One of two crossed jaws in hand shears for sheet metal. Datum: the jaw pivot axis and the cutting plane. The jaw's drive pin is behind the pivot, on the +y side.

- The pivot bolt is 7.95 mm across, with two flats 6.5 mm apart. It reaches 4.5 mm into this jaw, continues as M6, and must not turn in it.
- Drive pin: 4.88 mm, 51.5 mm behind the pivot at y = 12, inside a handle channel 7.4 mm wide centred on the cutting plane.
- Fully open, the front end of the handle's back must stop against this jaw. It then stands 47 mm behind the pivot, from y = 23.5 to 25.5.
- The other blade slides on the cutting plane. Shut, its edge runs from 20 mm ahead at y = -4, through 40 mm ahead at y = -11.6, to 56 mm ahead at y = -14.7. This edge must just pass it at the tip.
- Loads: 1,630 N at the pin, 1,460 N at the tip, or 4,200 N at 20 mm ahead.
- Sheet up to 1.2 mm steel must not slide forward, and must bend past the blade in curves.
- Edge at least 50 HRC.
- 100,000 a year.

The jaw needs a hard edge on a tough body, and a shank that moves over from one side of the cutting plane to its middle. I forge it in 42CrMo4, toughen it, and harden only the edge and throat by induction.

The boss is 6.5 mm thick and the blade thins to about 3 mm at the tip. From 12.5 mm behind the pivot the shank steps across within 8 mm. It is 7.2 mm thick, which leaves 0.2 mm in the channel. Walls have 5 degrees of draft for the dies.

A broached hole, 8.05 mm with flats 6.6 mm apart, holds the bolt. The edge is ground to a 75-degree wedge and passes the other by about 0.8 mm at the tip. The blade leans 0.04 mm over the cutting plane there, to keep the edges pressed together. Twenty-four scallops, 0.2 mm deep at 1.5 mm pitch, grip the sheet.

The narrow blade sees about 1,080 MPa with the full load on its tip, above the 900 MPa or so at which the steel begins to yield when toughened in the usual way, so it would take a slight set and misses that load. The body must be toughened harder, to 42 to 44 HRC, where it yields at about 1,250 MPa, and the hole broached before that. That case still needs a test. The shank also has a round marking recess.

CAD program (CadQuery, mm):

```python
"""Lower jaw, drawn upside down: its outer face is up, the cutting plane is z = 0 and the blade points to -x."""

from math import asin, atan2, copysign, cos, degrees, radians, sin, tan
import cadquery as cq


def rotated(v, angle):
    """A vector turned about z, in degrees."""
    c, s = cos(radians(angle)), sin(radians(angle))
    return cq.Vector(v.x * c - v.y * s, v.x * s + v.y * c)


PIVOT_X = 22  # centre bolt to handle pivot
LINK = cq.Vector(29.5, 12)  # link screw, from the handle pivot
EYE = LINK + cq.Vector(PIVOT_X, 0)  # the same screw, from the centre bolt
HANDLE_OPEN = 15.5  # degrees, each handle
LINK_OPEN = rotated(LINK, HANDLE_OPEN)
JAW_OPEN = degrees(asin(LINK_OPEN.y / EYE.Length) - atan2(EYE.y, EYE.x))
BOLT_SHANK = 7.95
FLATS_AF = 6.5
FLATS_PLAY = 0.1
SCREW_BORE = 5
CHANNEL = 3.7
BACK = cq.Vector(26.5, 21.5)  # where the handle's back begins, from the handle pivot
JAW_T, DRAFT, JAW_ROUND = 6.5, 5, 1.2
SHANK_T = 2 * CHANNEL - 0.2  # coined, a running fit in the handle
BLADE_SET, SET_X, TIP_X = 0.04, -25, -56  # each blade leans over the cutting plane toward its tip, so that the edges press where they cross
SET_SLOPE = BLADE_SET / (SET_X - TIP_X)
CRANK_X, CRANK_RUN = 12.5, 8  # the shank steps onto the cutting plane
EYE_R, WEDGE = 7.5, 75  # the shank's end; the angle behind the cutting edge
HEEL, SHOULDER = [EYE + rotated(cq.Vector(BACK.x - LINK.x, y), HANDLE_OPEN - JAW_OPEN) for y in (9.5, 16)]  # the opening stop
SHANK = [
    (7, -13.7, 11), (11, -1, 20), (13.8, 13.2, 8), (29, 11.5, 20), (50, EYE.y - EYE_R, 9),
    (EYE.x + EYE_R, EYE.y - EYE_R, EYE_R), (EYE.x + EYE_R, HEEL.y, EYE_R - 1),
    (HEEL.x, HEEL.y, 1.5), (SHOULDER.x, SHOULDER.y, 1.9), (26, 27.3, 60)]
LOWER_BLADE = [
    (1, 21, 35), (-13.5, 1, 4), (-22, 1.8, 15), (-38, -3.9, 50), (-56.6, -13.2, 2), (-54.6, -17.9, 2), (-34, -10.4, 70), (-14, -9.4, 14), (-5, -14.5, 10)]
LOWER_EDGE = [(-16, 3, 0), (-38, -4.8, 120), (-60, -15.9, 0)]  # crosses the upper edge at 8 to 20 degrees
JAW_SIDE = [(-62, 2, 0), (-35, JAW_T, 90), (CRANK_X, JAW_T, 8), (CRANK_X + CRANK_RUN, SHANK_T / 2, 8), (65, SHANK_T / 2, 0)]
TEETH, TOOTH_START, TOOTH_PITCH, TOOTH_D, TOOTH_DEPTH, TOOTH_H = 24, 6, 1.5, 2, 0.2, 1.2  # serrations
MARK, MARK_D, MARK_DEPTH = (32, 19.8), 8.4, 0.6  # round recess in the lower jaw


def outline(corners, z=0, inset=0):
    """The edges of a closed line through corners (x, y, radius), moved to its left by inset."""
    bends = []
    for i, (x, y, radius) in enumerate(corners):
        corner = cq.Vector(x, y, z)
        before = (corner - cq.Vector(*corners[i - 1][:2], z)).normalized()
        after = (cq.Vector(*corners[(i + 1) % len(corners)][:2], z) - corner).normalized()
        n1, n2 = cq.Vector(-before.y, before.x), cq.Vector(-after.y, after.x)
        mitre = (n1 + n2) * (1 / (1 + n1.dot(n2)))
        if radius:
            r = copysign(radius, before.cross(after).z)  # negative in a right turn
            centre = corner + mitre * r
            bends.append([centre - n * (r - inset) for n in (n1, (n1 + n2).normalized(), n2)])
        else:
            bends.append([corner + mitre * inset])
    edges = []
    for i, bend in enumerate(bends):
        edges.append(cq.Edge.makeLine(bends[i - 1][-1], bend[0]))
        if len(bend) == 3:
            edges.append(cq.Edge.makeThreePointArc(*bend))
    return edges


def drafted(corners, start, end, angle):
    """A prism from z = start to z = end, whose walls lean in from the XY plane.

    The corners run anticlockwise; a positive angle narrows the prism upward.
    """
    sections = [outline(corners, z, z * tan(radians(angle))) for z in (start, end)]
    faces = [cq.Face.makeFromWires(cq.Wire.assembleEdges(s)) for s in sections]
    for a, b in zip(*sections):
        if a.geomType() == "LINE":
            points = [a.startPoint(), a.endPoint(), b.endPoint(), b.startPoint()]
            faces.append(cq.Face.makeFromWires(cq.Wire.makePolygon(points, close=True)))
        else:
            centre = a.arcCenter()
            axis = (a.startPoint() - centre).cross(a.tangentAt(0)).normalized()
            section = cq.Wire.makePolygon([a.startPoint(), b.startPoint(), b.arcCenter(), centre], close=True)
            sector = cq.Solid.revolve(section, [], degrees(a.Length() / a.radius()), centre, centre + axis)
            faces += [f for f in sector.Faces() if f.geomType() == "CONE"]
    return cq.Workplane(obj=cq.Solid.makeSolid(cq.Shell.makeShell(faces)))


def jaw_forging(blade):
    """The forged shape, with the cutting face already ground to size."""
    plan = SHANK + blade
    below = (
        cq.Workplane("XZ", origin=(0, 40, 0))
        .polyline([(SET_X, 0), (-62, -SET_SLOPE * (SET_X + 62)), (-62, -SHANK_T), (CRANK_X + 2 * CRANK_RUN, -SHANK_T), (CRANK_X, 0)])
        .close()
        .extrude(80)
    )
    underside = drafted(plan, 0, -SHANK_T / 2, -DRAFT).faces("<Z").edges().fillet(JAW_ROUND).cut(below)

    side = (
        cq.Workplane(origin=(0, 0, -40))
        .add(cq.Wire.assembleEdges(outline([(-62, -1, 0), (65, -1, 0), *JAW_SIDE[::-1]], -40)))
        .toPending()
        .extrude(80)
        .rotate((0, 0, 0), (1, 0, 0), 90)
    )
    jaw = drafted(plan, 0, JAW_T + 1, DRAFT).intersect(side)
    top = [f for f in jaw.faces().vals() if f.normalAt().z > 0.5]
    edges = [e for f in top for e in f.Edges()]
    rim = [e for e in edges if sum(e.isSame(other) for other in edges) == 1]
    return jaw.newObject(rim).fillet(JAW_ROUND).union(underside)


def finished_jaw(blade, edge):
    bevel = drafted([(-20, 20, 0), (edge[-1][0], 30, 0), *edge[::-1]], -1, JAW_T + 1, WEDGE - 90)
    bore = cq.Workplane().center(EYE.x, EYE.y).circle(SCREW_BORE / 2).extrude(2 * JAW_T, both=True)
    return jaw_forging(blade).cut(bevel).cut(bore)


def serrations():
    """The centres of the scallops in the lower edge."""
    edge = cq.Wire.assembleEdges(outline(LOWER_EDGE)[1:])  # without the closing line
    steps = [(TOOTH_START + k * TOOTH_PITCH) / edge.Length() for k in range(TEETH)]
    return [edge.positionAt(s) + rotated(edge.tangentAt(s), -90) * (TOOTH_D / 2 - TOOTH_DEPTH) for s in steps]


def mark_recess():
    return cq.Workplane(obj=cq.Solid.makeCone(MARK_D / 2, MARK_D / 2 - MARK_DEPTH, MARK_DEPTH, pnt=cq.Vector(*MARK, -SHANK_T / 2)))


def flatted(d, flats, height):
    """A round bar with two flats, which face along x."""
    return cq.Workplane().circle(d / 2).extrude(height).intersect(cq.Workplane().rect(flats, 2 * d).extrude(height))


def keyhole():
    return flatted(BOLT_SHANK + FLATS_PLAY, FLATS_AF + FLATS_PLAY, JAW_T)


teeth = cq.Workplane().pushPoints([(p.x, p.y) for p in serrations()]).cylinder(2 * TOOTH_H, TOOTH_D / 2, combine=False)

result = finished_jaw(LOWER_BLADE, LOWER_EDGE).cut(keyhole()).cut(mark_recess()).cut(teeth)
```
